Four switching cells in a row, worked by cams on a lever above them, need a roof that closes them, guides their push pins and carries the lever; 3,000 are needed a year. From the middle of the cell body's flat top, 53 × 43 mm, 4 mm pins rise at x = ±6.35 and ±19.05 mm and move 2.3 mm; five barriers 2.2 mm thick stand 4 mm high at 12.7 mm spacing, run on past both ends to y = ±37.5 mm and step up to 5.5 mm beyond y = ±22.2 mm, and between them lie flush terminals 7 mm wide, pressed upward with 1.5 N each at y = ±8 mm. The lever is 54 mm wide and turns on a 3 mm rod 25 mm up, clipped at x = ±32.3 mm, its cams sweep a radius of 8.6 mm, the rod loads either side with an estimated 500 N as a transfer ends, and neighbouring terminals, up to 480 V apart, need 12.7 mm over surfaces.

Roof, guides and lever bearings are one injection moulding, so pins and cams stay in line. Glass-filled PBT insulates, and the V0 grade resists flame above contacts that arc.

The ridge is 15.5 mm high and clears the cams by 25 − 8.6 − 15.5 = 0.9 mm. Under it, each pin has a guide 12.5 mm long, with a 4.2 mm bore that widens downward for draft. Ribs 2 mm thick at y = ±8 mm back the terminals where the contacts press.

The barriers enter slots 2.5 mm wide and 5 mm deep. Through a slot, the surface path between terminals is then 5.7 + 2 × 5 = 15.7 mm; a flat joint would leave 5.7 mm. But the lid's end faces offer a short cut, slantwise from a terminal's edge to the slot's top: 2 × √(1.65² + 5²) + 2.4 = 12.9 mm, which is just enough. Slots 4 mm deep, to suit barriers of 4 mm, would leave 2 × √(1.64² + 4²) + 2.42 = 11.1 mm, which is 1.6 mm too little. So the cell body's designer is asked for barriers 5 mm high, with steps up to 6.5 mm; the lid can't be welded to lower ones.

Two cheeks stand outside the lever. Bosses 10 mm across lengthen each bearing to about 5 mm, so 500 N gives 500/(3 × 5) = 33 MPa. Their 3.1 mm bores are drilled and reamed after moulding. Below, two lips 1.5 mm deep straddle the body and, with the barriers' steps, locate the lid for ultrasonic welding. If the joint were flat on flat, with no ridge to melt first, the weld couldn't be relied on to hold the lever's 2 × 500 N. So the slots' floors have pointed ridges 0.5 mm high and 0.6 mm wide, at x = 0, ±12.7 and ±26 mm, which melt onto the barriers. Melted 1 mm wide, the outer two alone would carry the rod's load, 20 mm above them, at 500 × 20/(1 × 44²/6) = 31 MPa, against about 50 MPa for PBT without its glass, which doesn't cross a weld. Lids from the first run are still to be pulled off, to prove the welder's setting.

The model, in CadQuery:

```python
"""Control lid."""

import math

import cadquery as cq

DRAFT, RIB_DRAFT, CORE_R = 1, 0.6, 1
PLAY, END_PLAY = 0.2, 0.5
RUN = 0.05  # running play at each side of the rod


def polar(radius, angle, centre=(0, 0)):
    return centre[0] + radius * math.cos(math.radians(angle)), centre[1] + radius * math.sin(math.radians(angle))


MARK_DEPTH = 0.2
CELL_FACE = 25.8
CELL_WALL = 3
BUTTON_Y = 8
PUSH_PIN_D = 4
TERMINAL_W = 7
RIDGE_HALF, EAVE_LEDGE, GUIDE_FOOT = 3, 2.5, 3
CONTROL_BODY = (54, 44)
CONTROL_PITCH = 12.7
CONTROL_CELLS = [k * CONTROL_PITCH for k in (-1.5, -0.5, 0.5, 1.5)]
TAB_T = 0.8
ROOF_EAVE, ROOF_RIDGE = 7, 15.5
GABLE_EAVE, GABLE_T, GABLE_R, GABLE_BOSS = 10, 2.8, 5.5, (10, 2.5)
LID_STEP = 1.5  # steps in the barriers, and two lips, locate the lid for welding
CONTROL_TONGUE = (2.5, 5)  # the barriers run on through slots in the lid, this wide and deep: 12.9 of creepage between terminals, over the lid's ends
MELT_RIDGE, MELT_RIDGES_X = (0.6, 0.5), (-26, -CONTROL_PITCH, 0, CONTROL_PITCH, 26)  # width and height, and places; the outer two keep clear of the roof's hollows
LID_MARK = (3, 20)  # of the ejectors: diameter, and distance from the ridge
LEVER_W = 54
GABLE_X = (LEVER_W + GABLE_T) / 2
PIVOT_D = 3
PIVOT_L = 74
PIVOT_CLIP_X = LEVER_W / 2 + GABLE_T + GABLE_BOSS[1]


def level(z):
    return cq.Workplane("XY", origin=(0, 0, z))


def side(x):
    """Sketch in (y, z); it extrudes toward +x."""
    return cq.Workplane("YZ", origin=(x, 0, 0))


def both_sides(half):
    """An outline from its half on the positive side."""
    return [*half, *((-y, z) for y, z in reversed(half))]


def rounds(plane, points, diameter, length, taper=0):
    """Bosses, or tools for holes, from a plane."""
    return plane.pushPoints(points).circle(diameter / 2).extrude(length, taper=taper)


def cell_lid(size, cells, pitch, eave, ridge, wall, tongue):
    """A hollow roof with a guide for each push pin, ribs that part the cells and back the terminals, and a slot for each barrier."""
    width, length = size
    roof, inside = [(length / 2, -CELL_WALL), (length / 2, eave), (length / 2 - EAVE_LEDGE, eave), (RIDGE_HALF, ridge)], width / 2 - wall
    pins = [(x, 0) for x in cells]

    rib = tongue[0] - END_PLAY
    ribs = [(a + b) / 2 for a, b in zip(cells, cells[1:])]
    starts = [-inside, *(x + rib / 2 for x in ribs)]
    ends = [*(x - rib / 2 for x in ribs), inside]
    room = level(0)
    for y0, y1 in ((CELL_WALL - length / 2, -BUTTON_Y - 1), (1 - BUTTON_Y, BUTTON_Y - 1), (BUTTON_Y + 1, length / 2 - CELL_WALL)):
        for x0, x1 in zip(starts, ends):
            room = room.moveTo((x0 + x1) / 2, (y0 + y1) / 2).rect(x1 - x0, y1 - y0)
    ceiling = side(-width).polyline(both_sides([(y, z - CELL_WALL) for y, z in roof])).close().extrude(2 * width)
    room = (
        room.extrude(ridge, taper=RIB_DRAFT)
        .intersect(ceiling)
        .edges("not <Z")
        .fillet(CORE_R / 2)
        .cut(rounds(level(ridge), pins, TERMINAL_W, GUIDE_FOOT - ridge, DRAFT))
    )

    slots = level(0).rarray(pitch, 1, len(cells) + 1, 1).rect(tongue[0], 2 * length).extrude(tongue[1], taper=RIB_DRAFT)
    # pointed ridges stay on the slots' floors, and melt onto the barriers; each has its true width at the floor
    melt_w, melt_h = MELT_RIDGE
    melting = cq.Workplane("XZ", origin=(0, length, 0))
    for x in MELT_RIDGES_X:
        melting = melting.polyline([(x - melt_w, tongue[1] + melt_h), (x + melt_w, tongue[1] + melt_h), (x, tongue[1] - melt_h)]).close()
    slots = slots.cut(melting.extrude(2 * length))
    return (
        level(0)
        .rect(width, length)
        .extrude(ridge, taper=RIB_DRAFT)
        .intersect(side(-width).polyline(both_sides(roof)).close().extrude(2 * width))
        .cut(room)
        .cut(slots)
        .cut(rounds(level(ridge), pins, PUSH_PIN_D + PLAY, -ridge, -RIB_DRAFT))
    )


def control_lid_blank():
    """A gabled roof between two cheeks that carry the lever's pivot."""
    width, length, axis = 2 * GABLE_X + GABLE_T, CONTROL_BODY[1], CELL_FACE - TAB_T
    roof = cell_lid((width, length), CONTROL_CELLS, CONTROL_PITCH, ROOF_EAVE, ROOF_RIDGE, GABLE_T + LID_STEP, CONTROL_TONGUE)

    gable = (
        side(-width)
        .polyline(both_sides([(length / 2, 0), (length / 2, GABLE_EAVE), polar(GABLE_R, 45, (0, axis))]))
        .close()
        .extrude(2 * width)
        .union(rounds(side(-width), [(0, axis)], 2 * GABLE_R, 2 * width))
    )
    lid = (
        level(0)
        .rarray(2 * GABLE_X, 1, 2, 1)
        .rect(GABLE_T, length)
        .extrude(axis + 2 * GABLE_R, taper=RIB_DRAFT)
        .intersect(gable)
        .union(roof)
    )

    # the corners between the roof and the cheeks
    lid = (
        lid.edges()
        .filter(
            lambda edge: abs(abs(edge.Center().x) - LEVER_W / 2) < END_PLAY
            and abs(edge.Center().y) < length / 2 - END_PLAY
            and ROOF_EAVE - RUN < edge.Center().z < ROOF_RIDGE + RUN
        )
        .fillet(CORE_R)
    )

    for way in (-1, 1):
        lid = lid.union(rounds(side(way * GABLE_X), [(0, axis)], GABLE_BOSS[0], way * (PIVOT_CLIP_X - GABLE_X), DRAFT))

    lips = (
        level(0)
        .rarray(2 * GABLE_X - 2 * PLAY, 1, 2, 1)
        .rect(GABLE_T + 2 * PLAY, length)
        .extrude(-LID_STEP, taper=DRAFT)
    )
    marks = (
        level(ROOF_EAVE - MARK_DEPTH)
        .rarray(2 * CONTROL_CELLS[-1], 2 * LID_MARK[1], 2, 2)
        .circle(LID_MARK[0] / 2)
        .extrude(CELL_WALL)
    )
    return lid.union(lips).cut(marks)


blank = control_lid_blank()
result = blank.cut(rounds(side(-PIVOT_L / 2), [(0, CELL_FACE - TAB_T)], PIVOT_D + 2 * RUN, PIVOT_L))
```
